This is the cylinder body of an air-operated wire gripper, clamped in a split collar of 33 mm bore and 18 mm width, which leaves the rear 8 mm free, and must be light. From its rear face, a plug with an M28 x 0.75 thread and a 25.5 mm pilot seats at 4.5 mm, and the pilot ends at 6 mm; a piston seal for a 25 mm bore works from 11.8 to 20.5 mm, the piston's 22 mm crown reaches 23.5 mm, and a 10 mm rod leaves through the front in a press-fit bush, 14 mm across and 4 mm long, with a 10 x 1.5 mm O-ring. A cap with a 15 mm centring bore meets the front face at 29 mm, on six M2.5 screws at ±45, ±90 and ±135° on a 28 mm circle, 4 mm deep; air ahead of the piston reaches 0.8 MPa, the chamber behind must breathe, and 400 are needed a year.

Aluminium 6061-T6 keeps the weight down, and every main surface is round, so the barrel is turned from bar. Pressure hardly loads the 4 mm wall: 0.8 × 12.5 / 4 = 2.5 MPa. The screws use the wall more, with 1.25 mm left outside their threads.

The bore narrows to 22.4 mm for its last 2 mm. That clears the crown and keeps more metal inside the screw holes. Bush seat and O-ring groove follow on the same axis, cut in one chucking with the bore.

At the rear the mouth opens to 25.6 mm. It centres the plug, and the piston seal can be pushed past the 1.5 mm breather hole, 7 mm from the rear, without touching its edge. A slope of about 20° then eases the seal into the bore. At the front, a 2 mm spigot centres the cap.

CAD program (OpenSCAD, mm):

```openscad
/* Barrel. */

$fn = 96;
eps = 0.01;

BODY_D = 33;
BARREL_L = 29;
EDGE = 0.3;                                 // edge breaks and lead-ins
RIM_EDGE = 0.5;
VENT_D = 1.5;
VENT_AT = 7;
BORE_D = 25;
BORE_END = 22;
RECESS_D = 22.4;                            // takes the piston's crown, inside the cap screws' holes
RECESS_END = 24;
MOUTH_D = 25.6;                             // centres the plug, and lets the piston's O-ring pass the vent untouched
MOUTH_END = 7.8;
BORE_LEAD = 0.8;                            // eases the piston's O-ring in at 20 degrees
PLUG_THREAD = 28;
PLUG_SEAT = 4.5;
RELIEF_D = 28.2;
RELIEF_W = 1.3;
ROD_D = 10;
BUSH_D = 14;
BUSH_L = 4;
SMALL_GLAND = 1.25;
GLAND_W = 2;
ROD_HOLE_D = 10.3;
SPIGOT_D = 15;
SPIGOT_L = 2;
SLIP = 0.07;                                // taken off the spigot, with room for the nickel plating on barrel and cap
GLAND_AT = RECESS_END + BUSH_L;
BOLT_CIRCLE = 28;
BOLT_STEP = 45;
BOLT_ANGLES = [for (side = [1, -1], k = [1:3]) side * BOLT_STEP * k];
SMALL_THREAD = 2.5;
SMALL_PITCH = 0.45;
BOLT_TAPPED = 5.3;
BOLT_DRILLED = 6.1;
DRILL_POINT = 0.3;                          // height of a drill's point over its diameter

// A drilled hole that runs down from z = 0, with its thread at the major diameter.
module blind_hole(d, depth, thread, tapped) {
    rotate_extrude()
        polygon([
            [0, eps], [thread / 2, eps], [thread / 2, -tapped], [d / 2, -tapped],
            [d / 2, -depth], [0, -depth - DRILL_POINT * d]
        ]);
}

r = BODY_D / 2;
front = BARREL_L + SPIGOT_L;
gland = ROD_D / 2 + SMALL_GLAND;
spigot = (SPIGOT_D - SLIP) / 2;

outside = [
    [r - RIM_EDGE, 0], [r, RIM_EDGE], [r, BARREL_L - EDGE], [r - EDGE, BARREL_L],
    [spigot, BARREL_L], [spigot, front - EDGE], [spigot - EDGE, front]
];
rod_way = [
    [ROD_HOLE_D / 2, front], [ROD_HOLE_D / 2, GLAND_AT + GLAND_W],
    [gland, GLAND_AT + GLAND_W], [gland, GLAND_AT],
    [BUSH_D / 2, GLAND_AT], [BUSH_D / 2, RECESS_END + EDGE], [BUSH_D / 2 + EDGE, RECESS_END]
];
bore = [
    [RECESS_D / 2, RECESS_END], [RECESS_D / 2, BORE_END], [BORE_D / 2, BORE_END],
    [BORE_D / 2, MOUTH_END + BORE_LEAD], [MOUTH_D / 2, MOUTH_END],
    [MOUTH_D / 2, PLUG_SEAT + EDGE], [MOUTH_D / 2 + EDGE, PLUG_SEAT]    // the chamfer clears the radius at the plug's shoulder
];
thread = [
    [RELIEF_D / 2, PLUG_SEAT], [RELIEF_D / 2, PLUG_SEAT - RELIEF_W],
    [PLUG_THREAD / 2, PLUG_SEAT - RELIEF_W], [PLUG_THREAD / 2, 0]
];

module barrel() {
    difference() {
        rotate_extrude()
            polygon(concat(outside, rod_way, bore, thread));

        for (angle = BOLT_ANGLES)
            rotate(angle)
                translate([BOLT_CIRCLE / 2, 0, BARREL_L])
                    blind_hole(SMALL_THREAD - SMALL_PITCH, BOLT_DRILLED, SMALL_THREAD, BOLT_TAPPED);

        translate([0, 0, VENT_AT])
            rotate([0, 90, 0])
                cylinder(d = VENT_D, h = r + eps);
    }
}

barrel();
```
